The deck of a slope mower is lifted by bell cranks cut from plate. A plate alone is too thin to run on a pin, so each crank needs a hub that carries its bearing.

Requirements:
- Bearing: a sintered bronze bush, 16 mm bore, 20 mm outside, 30 mm long, held over its whole length.
- The hub is fixed for good in a round hole through the crank's plate, which is 9.5 mm S235. The hole is made to suit the hub.
- Motion: slow swings of 43 degrees each way.
- Load: up to 1.5 kN across the axis when the actuators stall, partly off-centre, so the crank must not tilt on its pin.
- The bush must still fit after the hub has been fixed.
- Rain, dust and grass juice.
- 1,200 a year.

The bush sets the bore and the length: 20 mm and 30 mm. What remains is the outside and how to keep the bore true.

I make the hub from S235 tube, since it is welded into an S235 plate. Turning gives square ends and an outside that drops into the plate's hole. With a diameter of 30 mm the wall is 5 mm, enough to weld onto without burning through. Welding still shrinks the bore, so it is reamed for the bush afterwards.

At 30 mm the hub is over three times as long as the plate is thick, and that length keeps the crank from tilting. The load is light for the bush: 1,500 N on 16 × 30 mm is 3.1 MPa on average. Both ends have 0.5 mm chamfers, so the bush starts straight when it is pressed in.

CAD program (OpenSCAD, mm):

```openscad
// Crank hub.

$fn = 96;

LEAD_IN = 0.5;
CRANK_HUB_D = 30;
CRANK_HUB_L = 30;
PIVOT_BUSH_D = 20;

module hub() {
    bore = PIVOT_BUSH_D / 2;
    outer = CRANK_HUB_D / 2;

    rotate_extrude()
        polygon([
            [bore + LEAD_IN, 0],
            [outer - LEAD_IN, 0],
            [outer, LEAD_IN],
            [outer, CRANK_HUB_L - LEAD_IN],
            [outer - LEAD_IN, CRANK_HUB_L],
            [bore + LEAD_IN, CRANK_HUB_L],
            [bore, CRANK_HUB_L - LEAD_IN],
            [bore, LEAD_IN]
        ]);
}

hub();
```
